Design the lower half of a splash-proof housing for a motor's interface board. It turns on a pedestal and lets the leads in from below.

Datum: joint with the upper half, z = 0, on the swivel axis; x points along the board.
- Pedestal: 14 mm bore, top at z = -10. A 2.5 mm plate on it carries this piece at z = -7.5. An M4 set screw locks the swivel at z = -15; a seal must lie below it.
- Screw heads on the plate reach z = -5.1, between 13 and 19 mm from the axis, and must be cleared in any position.
- Board: underside z = 9.8, M2.5 screws at (8, 7) and (27, -7). A plug hangs under it to z = 3.5, above the neck.
- Upper half: 27 mm wide, x = -14 to 58, with a skirt 0.5 mm proud of each side from x = 2.5 to 56.5, and a rib 1 mm proud of each side at x = 0. Its mouth is 22.6 mm wide, x = -11.8 to 50.3, less the corners round the two rear screws. M2.5 screws from below at (-9, ±8.7) and (53.8, 0).
- Leads need a 7.5 mm passage.
- 6,000 a year.

Plate, neck and board posts come in one piece as an A380 die casting. The neck is then turned, because it must both seal and swivel.

The neck is 13.94 mm across, 0.06 mm under its bore, and ends at z = -25.5. Its upper groove, 4 mm wide and 0.6 mm deep, takes the set screw, so the screw also keeps the module from lifting off. The O-ring groove lies lower, at z = -22, and keeps water from the screw hole out of the leads. On its way in, the O-ring is squeezed past that hole, whose edge can cut it if left sharp. The pedestal's designer is therefore asked to round this edge by 0.5 mm inside the bore: the 1.5 mm cord has 1.15 mm of room there, so it bulges about 0.35 mm into the hole, less than the rounding is deep. An 18 mm collar rests on the plate.

The floor is 3.2 mm thick at the back edge and 5.2 mm at the front edge, less a pocket under the board that leaves 2.5 to 3.4 mm. Where it sweeps over the screw heads its underside is still about 1 mm clear of them.

Two posts lift the board to 9.8 mm, which leaves the hanging plug its room. The passage opens like a funnel at the top, so the leads can fan out. A low rim enters the upper half with 0.2 mm of play. The rim only locates; a bead of sealant on the joint keeps splashes out.

CAD program (FreeCAD, mm):

```python
"""Module base."""

import math
import FreeCAD as App
import Part
from FreeCAD import Vector

STOCK = 0.5  # on the machined faces of the pressure die castings
DRILL_POINT = 0.3  # length of a 118 degree point, in diameters
TAP_DRILL = {2.5: 2.05, 3: 2.5, 4: 3.3, 5: 4.2, 8: 6.8, 10: 8.5, 12: 10.2}
CLEARANCE_HOLE = {2.5: 2.9, 3: 3.4, 4: 4.5, 5: 5.5, 6: 6.6, 10: 11}
CORD_DEPTH = 1.15
MODULE_SEAT = 76.5
PEDESTAL_H = 22
NECK_D, NECK_PLAY, NECK_LEN, NECK_BORE, NECK_COLLAR = 14, 0.06, 18, 10, 18
LOCK_GROOVE, NECK_GLAND = (5, 4, 0.6), (12, 2, CORD_DEPTH - NECK_PLAY / 2)  # in the neck: below the pedestal's top, width, depth
FUNNEL = (13.5, 4)  # in which the signal leads fan out to their plug
FOOT_T = 2.5
BASE_LIFT, BASE_T = 7.5, (3.2, 5.2)  # joint face above the foot; thickness behind and in front
HOOD_REAR = -14
HOOD_FRONT = 52
HOOD_LIP = 58
HOOD_W = 27
HOOD_WALL = 2.2
NOSE_WALL = 1.7  # the upper half's front wall
SKIRT_FROM = 2.5
SKIRT = 0.5
HOOD_SCREWS = ((-9, -8.7), (-9, 8.7), (53.8, 0))
HOOD_HEAD = 5.6
BOARD_Z = 9.8
BOARD_SCREWS = ((8, 7), (27, -7))
POST_THREAD = 6
POST_DRILLED = 7.5
Z_FOOT = MODULE_SEAT + PEDESTAL_H
Z_MODULE = Z_FOOT + FOOT_T + BASE_LIFT


def outline(points, z, inset=0):
    """A wire at z round square corners (x, y, radius), given counterclockwise and moved inwards by the inset."""
    corners = [Vector(x, y, z) for x, y, radius in points]
    bends = []
    for i, (x, y, radius) in enumerate(points):
        before = (corners[i] - corners[i - 1]).normalize()
        after = (corners[(i + 1) % len(corners)] - corners[i]).normalize()
        turn = before.cross(after).z  # 1 at an outer corner, -1 at an inner one
        inward = after - before
        corner = corners[i] + inward * (turn * inset)
        r = radius - turn * inset if radius else 0
        bends.append((corner - before * r, corner + inward * (r * (1 - math.sqrt(0.5))), corner + after * r, r))
    edges = []
    for i, (start, middle, stop, r) in enumerate(bends):
        if r:
            edges.append(Part.Arc(start, middle, stop).toShape())
        edges.append(Part.LineSegment(stop, bends[(i + 1) % len(bends)][0]).toShape())
    return Part.Wire(edges)


def prism(points, z0, z1, angle, edge=0):
    """The outline at z0, drawn to z1; it narrows by the draft angle, and its far end has an edge radius."""
    inset = abs(z1 - z0) * math.tan(math.radians(angle))
    solid = Part.makeLoft([outline(points, z0), outline(points, z1, inset)], True, True)
    if edge:
        far = [e for e in solid.Edges if all(abs(v.Z - z1) < 1e-5 for v in e.Vertexes)]
        solid = solid.makeFillet(edge, far)
    return solid


def ring(points, at=(0, 0)):
    """A round body about the vertical through a point, from the corners (r, z) of its section."""
    corners = [Vector(r, 0, z) for r, z in points]
    section = Part.Face(Part.makePolygon(corners + corners[:1]))
    body = section.revolve(Vector(0, 0, 0), Vector(0, 0, 1), 360)
    return body.translated(Vector(at[0], at[1], 0))


def pin(radius, z0, z1, angle, at=(0, 0)):
    """A cone from z0 to z1, which narrows by the draft angle."""
    length = abs(z1 - z0)
    far = radius - length * math.tan(math.radians(angle))
    return Part.makeCone(radius, far, length, Vector(at[0], at[1], z0), Vector(0, 0, math.copysign(1, z1 - z0)))


def tapped(size, z, way, thread, drilled, at):
    """A blind tapped hole from the face at z, with its drill point."""
    core = TAP_DRILL[size]
    steps = [(0, 0), (size / 2, 0), (size / 2, thread), (core / 2, thread), (core / 2, drilled), (0, drilled + DRILL_POINT * core)]
    return ring([(r, z + way * depth) for r, depth in steps], at)


def oblong(x, y, radius=0):
    return [(x[0], y[0], radius), (x[1], y[0], radius), (x[1], y[1], radius), (x[0], y[1], radius)]


def tube(inner, outer, z0, z1):
    return ring([(inner / 2, z0), (outer / 2, z0), (outer / 2, z1), (inner / 2, z1)])


def hood_mouth(inset=0):
    rear, front = HOOD_REAR + HOOD_WALL + inset, HOOD_FRONT - NOSE_WALL - inset
    side = HOOD_W / 2 - HOOD_WALL - inset
    # The two rear corners stay clear of the screws that stand there
    x, y = HOOD_SCREWS[1][0] + 3 + inset, HOOD_SCREWS[1][1] - 3 - inset
    outer, inner = 1.8 - inset, 2.5 + inset
    return [
        (x, -side, outer), (front, -side, outer), (front, side, outer), (x, side, outer),
        (x, y, inner), (rear, y, outer), (rear, -y, outer), (x, -y, inner),
    ]


def base_underside(x):
    return -BASE_T[0] - (BASE_T[1] - BASE_T[0]) * (x - HOOD_REAR) / (HOOD_LIP - HOOD_REAR)


def base_head(at):
    """The height of a countersunk head's face in the module's base."""
    return round(base_underside(at[0]) + 0.2, 1)


def base_casting():
    end = -BASE_LIFT - NECK_LEN
    half = HOOD_W / 2
    plate = prism(oblong((HOOD_REAR, HOOD_LIP), (-half, half), 1.5), 0, -BASE_LIFT, 3)
    wide, skirt_end = half + SKIRT, HOOD_LIP - 1.5
    skirt = prism([(SKIRT_FROM, -wide, 1.5), (skirt_end, -wide, 0), (skirt_end, wide, 0), (SKIRT_FROM, wide, 1.5)], 0, -BASE_LIFT, 3)
    lugs = [pin(2.7, 0, -BASE_LIFT, 3, (0, y)) for y in (half - 1.7, 1.7 - half)]
    part = plate.multiFuse([skirt] + lugs).removeSplitter()
    x0, x1 = HOOD_REAR - 10, HOOD_LIP + 10
    below = [Vector(x, -HOOD_W, z) for x, z in ((x0, base_underside(x0)), (x1, base_underside(x1)), (x1, -20), (x0, -20))]
    part = part.cut(Part.Face(Part.makePolygon(below + below[:1])).extrude(Vector(0, 2 * HOOD_W, 0)))
    # Collar and neck
    part = part.fuse(pin(NECK_COLLAR / 2 + 0.3, -2, -BASE_LIFT - STOCK, 3))
    part = part.fuse(pin(NECK_D / 2 + 0.7, -BASE_LIFT, end, 1.4)).removeSplitter()
    # Rim that enters the hood, pocket and posts for the board
    part = part.fuse(prism(hood_mouth(0.2), 0, 1.2, 8)).removeSplitter()
    part = part.cut(prism(oblong((13, HOOD_FRONT - 4.5), (-9, 9), 2), 1.2, -1.5, 6, 0.8))
    part = part.multiFuse([pin(3.2, -2, BOARD_Z, 2.5, at) for at in BOARD_SCREWS]).removeSplitter()
    part = part.cut(pin(NECK_BORE / 2, 1.2, end, 1.7))
    return part.cut(ring([(0, 1.2), (FUNNEL[0] / 2, 1.2), (NECK_BORE / 2 - 0.5, -FUNNEL[1]), (0, -FUNNEL[1])]))


def neck_grooves():
    """Diameter, upper and lower edge of the set screw's groove, and of the O-ring's, which lies below it."""
    return [(NECK_D - NECK_PLAY - 2 * depth, *[Z_FOOT - Z_MODULE - below + a * width / 2 for a in (1, -1)]) for below, width, depth in (LOCK_GROOVE, NECK_GLAND)]


end, neck = -BASE_LIFT - NECK_LEN, (NECK_D - NECK_PLAY) / 2
part = base_casting()
part = part.cut(ring([(neck, -BASE_LIFT), (neck, end + 0.5), (neck - 0.5, end), (neck - 0.5, end - 1), (NECK_COLLAR, end - 1), (NECK_COLLAR, -BASE_LIFT)]))
for d, upper, lower in neck_grooves():
    part = part.cut(tube(d, NECK_COLLAR, upper, lower))
for at in BOARD_SCREWS:
    part = part.cut(tapped(2.5, BOARD_Z, -1, POST_THREAD, POST_DRILLED, at))
for at in HOOD_SCREWS:
    head, r = base_head(at), CLEARANCE_HOLE[2.5] / 2
    part = part.cut(ring([(0, 0), (r, 0), (r, head + HOOD_HEAD / 2 - r), (HOOD_HEAD / 2 + 0.5, head - 0.5), (0, head - 0.5)], at))

result = part.removeSplitter()
Part.show(result)
```
